- 240 a year, for the fender frame of an outdoor pumping robot.
- It hangs at a corner under the outer fender rail and holds the end of a 3 mm side skirt.
- Datum: underside of the rail, which is 30 mm square.
- A 30 mm square arm from the hull meets the inboard face, centred 400 mm down. A short tube of the same size meets the face toward the wheel, at the same height.
- The skirt's lower edge is 415 mm down. One M6 screw holds the skirt to this part, 180 mm down; the far side of the wall can't be reached.
- Load: someone's boot or shoulder, 500 N inward, between rail and arm.
- Mud and spray.

The tubes that it joins are all 30 mm square, so a 30 × 30 × 3 tube in S235 meets them flush and needs no fitting before welding. It is sawn square at 415 mm and ends level with the skirt's lower edge.

A 3 mm wall is too thin for a good M6 thread, and no spanner gets behind it. One 9 mm hole in the outer wall, 235 mm from the foot, therefore takes a blind rivet nut.

That hole is also the weakest section. With 500 N there, the moment over the 400 mm span is about 50 N m, or some 26 MPa. The lower end stays open so that water runs out, and its edges are ground because hands reach it.

The part in build123d (millimetres):

```python
"""Corner post. z runs up from its foot, so the rail's underside is at z = 415; +x points outward, to the skirt."""

import math
from build123d import *

ADD, CUT = Mode.ADD, Mode.SUBTRACT
X = Vector(1, 0, 0)
Y = Vector(0, 1, 0)
SIDES = (-1, 1)  # near, far
CLEAR = {4: 4.5, 6: 6.6, 8: 9, 10: 11, 12: 13.5, 16: 17.5, 20: 22}
RIVET_HOLE = 9


def grid(us, vs):
    return [(u, v) for v in vs for u in us]


AXLE_X = 760
HALF_WIDTH, HALF_LENGTH, DECK_Z, FLOOR_Z = 720, 1315, 870, 200  # the far side mirrors the near one
SKIN_T, PLATE_T, SIDE_T = 3, 6, 10
HULL_X, HULL_Y = HALF_LENGTH - SKIN_T, 420
INNER_Y = HULL_Y - SIDE_T
CHIN, FLOOR_X = 150, 1080  # the hull's ends slope at 45 degrees over CHIN
HULL_END_PATH = [(HULL_X - PLATE_T / 2, DECK_Z), (HULL_X - PLATE_T / 2, FLOOR_Z + CHIN + 12), (HULL_X - CHIN - PLATE_T / 2, FLOOR_Z + 12), (FLOOR_X, FLOOR_Z + 12)]
PAN_Z = HULL_END_PATH[-1][1] + PLATE_T / 2  # top of the floor
BEAM, BEARER = (60, 80, 6), (60, 60, 6)  # box sections of cross members and engine rails, and of the pump's bearer
BEAM_Z = 630
CROSS_MEMBERS = [(-900, BEAM_Z), (140, BEAM_Z), (450, BEAM_Z), (1100, BEAM_Z), (0, PAN_Z + BEAM[1] / 2)]
RAIL_X = (-HULL_X + PLATE_T, CROSS_MEMBERS[1][0])
SOCKET_WAY = {8: 20, 12: 30}  # a nut sits inside its tube, on the top wall, and is reached through a hole this wide
RADIATOR_FEET_X, ENGINE_FEET_X = (-1262, -950), (-690, -25)
TUBE, TUBE_WALL = 30, 3
FENDER_Y = HALF_WIDTH - SKIN_T - TUBE / 2  # middle of the outer rail
ARM_L = FENDER_Y - TUBE / 2 - HULL_Y
TOP_Z = DECK_Z - TUBE / 2
POST_X = HULL_X - TUBE / 2
ARM_HOLES_Y = (450, 550, 650)
PORTAL_ARM_X = 360
SKIRT_END_Z = 425
SKIRT_MID_Z = 622
LOW_Z = SKIRT_END_Z + TUBE / 2
STUB_X = 1202
SEAM_SCREW, POST_SCREW_Z, STUB_SCREW_X, HANGER_SCREWS_Z = 10, 660, 1222, (645, 770)
END_SCREWS_X = [AXLE_X + SEAM_SCREW + k * (POST_X - AXLE_X - SEAM_SCREW) / 3 for k in range(4)]
MID_SCREWS_X = [(AXLE_X - SEAM_SCREW) * (2 * k / 9 - 1) for k in range(10)]
PANEL_SCREWS = grid((470, 668), (LOW_Z, TOP_Z))
PORTAL = (140, 120, 6)
UPRIGHT_X = 170
PORTAL_FOOT_Z = 600
PORTAL_TOP_Z = 1300
PORTAL_X, WINDOW_Z = UPRIGHT_X + PORTAL[0] / 2, PORTAL_TOP_Z - PORTAL[0]
HITCH = (80, 80, 5)
HITCH_Y = 360
HITCH_FOOT_Z = 530
HITCH_KNEE_Z = 710
HITCH_SLOPE = 32
HITCH_BAR_Z = 642
HITCH_HEAD_Z = (HITCH_BAR_Z + HITCH[0] / 2, 985)
RAFTER_L = (HITCH_Y - HITCH[0] / 2) / math.cos(math.radians(HITCH_SLOPE))
CASING_FEET_Y = 150


def rod(start, end, d, mode=ADD, end_d=None):
    start, end = Vector(start), Vector(end)
    plane, length = Plane(start, z_dir=end - start), (end - start).length
    add(Solid.make_cone(d / 2, end_d / 2, length, plane) if end_d else Solid.make_cylinder(d / 2, length, plane), mode=mode)


def box_tube(section, length, holes=(), mitres=(0, 0)):
    """Box section along z; each hole is (point on the skin, way in, diameter, depth)."""
    w, h, wall = section
    slopes = [math.tan(math.radians(m)) for m in mitres]
    with BuildPart() as tube:
        with BuildSketch(Plane.XY.offset(-w)):
            RectangleRounded(w, h, 1.5 * wall)
            RectangleRounded(w - 2 * wall, h - 2 * wall, wall / 2, mode=CUT)
        extrude(amount=length + 2 * w)
        split(bisect_by=Plane((0, 0, 0), z_dir=(-slopes[0], 0, 1)))
        split(bisect_by=Plane((0, 0, length), z_dir=(slopes[1], 0, -1)))
        for point, way, d, depth in holes:
            rod(point, Vector(point) + way * depth, d, CUT)
    return tube.part


def bolt_holes(section, places, d):
    """For a bolt in the top wall of a tube, and under it for the socket."""
    _, h, wall = section
    return [hole for z in places for hole in (((0, h / 2, z), -Y, CLEAR[d], wall), ((0, -h / 2, z), Y, SOCKET_WAY[d], wall))]


def side_holes(places):
    """For rivet nuts in the outer wall of a fender tube."""
    return [((TUBE / 2, 0, z), -X, RIVET_HOLE, TUBE_WALL) for z in places]


FENDER_TUBE = (TUBE, TUBE, TUBE_WALL)
ARM_HOLES = bolt_holes(FENDER_TUBE, [y - HULL_Y for y in ARM_HOLES_Y], 8)
PANEL_HOLES_Z = sorted({y - HULL_Y for y, z in PANEL_SCREWS})
TUBES = {  # section, length, holes, mitres
    "cross_member": (BEAM, 2 * INNER_Y),
    "engine_rail": (BEAM, RAIL_X[1] - RAIL_X[0], bolt_holes(BEAM, [x - RAIL_X[0] for x in RADIATOR_FEET_X + ENGINE_FEET_X], 12)),
    "pump_bearer": (BEARER, 2 * INNER_Y, bolt_holes(BEARER, [INNER_Y + s * CASING_FEET_Y for s in SIDES], 12)),
    "fender_rail": (FENDER_TUBE, 2 * HULL_X, side_holes([HULL_X + x for x in MID_SCREWS_X + END_SCREWS_X + [-x for x in END_SCREWS_X]])),
    "fender_arm": (FENDER_TUBE, ARM_L, ARM_HOLES),
    "end_arm": (FENDER_TUBE, ARM_L, side_holes(PANEL_HOLES_Z)),
    "tank_arm": (FENDER_TUBE, ARM_L, ARM_HOLES + side_holes(PANEL_HOLES_Z)),
    "corner_post": (FENDER_TUBE, DECK_Z - TUBE - SKIRT_END_Z, side_holes([POST_SCREW_Z - SKIRT_END_Z])),
    "skirt_stub": (FENDER_TUBE, HULL_X - TUBE - STUB_X, side_holes([STUB_SCREW_X - STUB_X])),
    "skirt_hanger": (FENDER_TUBE, DECK_Z - TUBE - SKIRT_MID_Z - 5, side_holes([z - SKIRT_MID_Z - 5 for z in HANGER_SCREWS_Z])),
    "portal_rail": (FENDER_TUBE, 2 * PORTAL_ARM_X - TUBE),
    "portal_upright": (PORTAL, WINDOW_Z - PORTAL_FOOT_Z),
    "portal_beam": (PORTAL, 2 * PORTAL_X),
    "hitch_leg": (HITCH, HITCH_KNEE_Z - HITCH_FOOT_Z, (), (0, (HITCH_SLOPE - 90) / 2)),
    "hitch_rafter": (HITCH, RAFTER_L, (), ((90 - HITCH_SLOPE) / 2, -HITCH_SLOPE)),
    "hitch_bar": (HITCH, 2 * HITCH_Y - HITCH[0]),
    "hitch_head": (HITCH, HITCH_HEAD_Z[1] - HITCH_HEAD_Z[0]),
}

result = box_tube(*TUBES['corner_post'])
```
